The blower of a robot vacuum, 130 g and 56 mm across, must not pass its hum at 21,600 rpm into the plastic round it. It stands between a floor and an air duct with a gap of 3 mm at each end. Its inlet, 24 mm wide, is in the middle of the upper face and faces a 26 mm hole in the duct, where about 2 kPa of suction must not leak. The duct's flat underside ends 15.5 mm from the middle of that hole on one side, and 16.3 mm from it on the next. The same part is wanted for both ends, 200,000 a year.

Both gaps are equal, so one ring can carry the blower below and seal its inlet above. Soft closed-cell foam does both, where open-cell foam would let air through, and a flat ring is cut from sheet on a steel-rule die with no mould to pay for.

The sheet is 4 mm thick. In a 3 mm gap it is squeezed by a quarter, which keeps it tight on both faces and still soft enough to hold back vibration.

The 26 mm bore matches the duct's hole and leaves the 24 mm inlet free. An outside diameter of 40 mm gives a band 7 mm wide and stays well inside the blower's 56 mm, so the ring has a full seat on the blower and on the floor. Under the duct it overhangs two edges, and at the narrowest it seals over only 15.5 - 13 = 2.5 mm. Soft closed-cell sponge squeezed by a quarter presses with about 14 kPa or more, well above the 2 kPa of suction, so this is enough as long as the ring is glued centrally round the inlet.

The model, in CadQuery:

```python
"""Fan cushion."""

import cadquery as cq

FAN_EYE = 26

# the ring is cut from sheet and has no draft
result = cq.Workplane("XY").circle(40 / 2).circle(FAN_EYE / 2).extrude(4)
```
